- The job: close the input side of a hollow-shaft reducer, clamp its flexspline and hold one shaft bearing.
- Datum: the flexspline's flat brim face; plus is outward.
- Brim, 79.97 mm across and 3 mm thick, bore 62 mm. Behind it lies the output bearing's ring, also 79.97 mm. Both must be centred on the shaft.
- Ball bearing, 37 mm outside, from -5.3 to 1.7, with 1 mm behind it for a 90 N wave washer. It carries 142 N sideways.
- The flexspline's barrel, 41.7 mm bore, surrounds that bearing and flexes slightly.
- Shaft seal 35 × 6 mm. The customer's hub starts at 10 mm.
- Twelve M3 bolts, every 30 degrees from 0 on a 74 mm circle. The ring has four more M3 threads there, at 45, 135, 225 and 315 degrees.
- Customer's centring bore: 45 mm H7.
- 87 N m passes through the clamped joint. Grease-tight, light, 3,000 a year.

Runout between gear and shaft is settled here, so the lip, brim seat and bearing seat are turned in one chucking. The part is 7075-T6 bar; the deep ring pocket is roughed on the mill first.

The lip has an 80 mm bore and is 6 mm deep: 3 mm for the brim and 3 mm for the bearing ring, so one face centres both. Its wall is 2 mm.

The bearing sits in a hub that dips into the barrel. At 40.5 mm outside, the hub leaves 0.6 mm to the barrel all round and keeps a 1.7 mm wall. The seat is 8 mm long, for bearing and washer, and ends at a 0.8 mm web. The seal lies beyond it, flush with the 45 mm boss at 9.5 mm, clear of the hub.

The plate is 4 mm thick. Four 6 mm counterbores, 2 mm deep, sink the holding screws. An O-ring groove from 64 to 68 mm lies between the brim's bore and the bolt holes.

The model, in CadQuery:

```python
"""Input cover. Its lip centres both the flexspline's brim and the main bearing."""

import cadquery as cq

EDGE = 0.3
LEAD_IN = 0.5
HOLE_EDGE = 0.2
BOLT_HOLE_D = 3.5
COUNTERBORE_D, COUNTERBORE_DEPTH = 6, 2
OUTER_PCD, OUTER_BOLTS = 74, 12
COVER_SCREWS, COVER_SCREW_ANGLE = 4, 45
BEARING_D = 37
BEARING_W = 7
SEAT_D = BEARING_D + 0.01  # H7: the ball bearing's outer ring slides in it
SEAL_D, SEAL_W = 35, 6  # shaft seal TC 25 x 35 x 6, in an H8 bore
WASHER_ROOM = 1
BIG_GROOVE_W = 2
BIG_GROOVE_DEPTH = 1.1
BIG_GROOVE_BORE = 64
BOSS_D = 45
WEB_BORE, WEB_T = 33, 0.8  # shoulder between seal and bearing
REAR_BOSS_H = 8.5
REAR_PLATE_T = 5.5
COVER_D, COVER_BOSS_H, COVER_PLATE_T, COVER_LIP_H = 84, 5.5, 4, 6
HUB_D = 40.5  # carries the ball bearing inside the flexspline
SPLINE_T = 6.5
BRIM_T = 3
RING_D = 80
RING_H = 16
RING_STEP = 1
Z_SPLINE = REAR_BOSS_H + REAR_PLATE_T
Z_INNER = Z_SPLINE + SPLINE_T
Z_RING = Z_INNER + RING_STEP
Z_BRIM = Z_RING + RING_H
Z_COVER = Z_BRIM + BRIM_T
Z_FACE = Z_COVER + COVER_PLATE_T
Z_BOSS = Z_FACE + COVER_BOSS_H
Z_WASHER = Z_BOSS - SEAL_W - WEB_T - WASHER_ROOM
Z_TOP_BEARING = Z_WASHER - BEARING_W
HUB_H = Z_COVER - Z_TOP_BEARING
COVER_H = Z_BOSS - Z_COVER
SEAT_Z = Z_WASHER + WASHER_ROOM - Z_COVER
# diameter, height, chamfer
INPUT_COVER_SECTION = [
    (SEAT_D, -HUB_H, LEAD_IN),
    (HUB_D, -HUB_H, EDGE),
    (HUB_D, 0, 0),
    (RING_D, 0, 0),
    (RING_D, -COVER_LIP_H, EDGE),
    (COVER_D, -COVER_LIP_H, LEAD_IN),
    (COVER_D, COVER_PLATE_T, LEAD_IN),
    (BOSS_D, COVER_PLATE_T, 0),
    (BOSS_D, COVER_H, EDGE),
    (SEAL_D, COVER_H, LEAD_IN),
    (SEAL_D, COVER_H - SEAL_W, 0),
    (WEB_BORE, COVER_H - SEAL_W, 0),
    (WEB_BORE, SEAT_Z, 0),
    (SEAT_D, SEAT_Z, 0),
]


def half_section(corners):
    """The sketch of a turned piece, right of its axis."""
    places = [cq.Vector(d / 2, z) for d, z, _ in corners]
    points = []
    for i, (_, _, size) in enumerate(corners):
        corner = places[i]
        if size:
            before, after = places[i - 1], places[(i + 1) % len(places)]
            points.append(corner + (before - corner).normalized() * size)
            points.append(corner + (after - corner).normalized() * size)
        else:
            points.append(corner)
    return cq.Workplane("XZ").polyline(points).close()


cover = half_section(INPUT_COVER_SECTION).revolve(360, (0, 0, 0), (0, 1, 0))

cover = (
    cover.copyWorkplane(cq.Workplane("XY", origin=(0, 0, COVER_PLATE_T)))
    .polarArray(OUTER_PCD / 2, 0, 360, OUTER_BOLTS)
    .cskHole(BOLT_HOLE_D, BOLT_HOLE_D + 2 * HOLE_EDGE, 90, COVER_PLATE_T)
    .polarArray(OUTER_PCD / 2, COVER_SCREW_ANGLE, 360, COVER_SCREWS)
    .cboreHole(BOLT_HOLE_D, COUNTERBORE_D, COUNTERBORE_DEPTH, COVER_PLATE_T)
    .polarArray(OUTER_PCD / 2, COVER_SCREW_ANGLE, 360, COVER_SCREWS)
    .cskHole(BOLT_HOLE_D, COUNTERBORE_D + 2 * HOLE_EDGE, 90, COUNTERBORE_DEPTH)
)

# O-ring groove
groove = (
    cq.Workplane("XY")
    .circle(BIG_GROOVE_BORE / 2 + BIG_GROOVE_W)
    .circle(BIG_GROOVE_BORE / 2)
    .extrude(BIG_GROOVE_DEPTH)
)

result = cover.cut(groove)
```
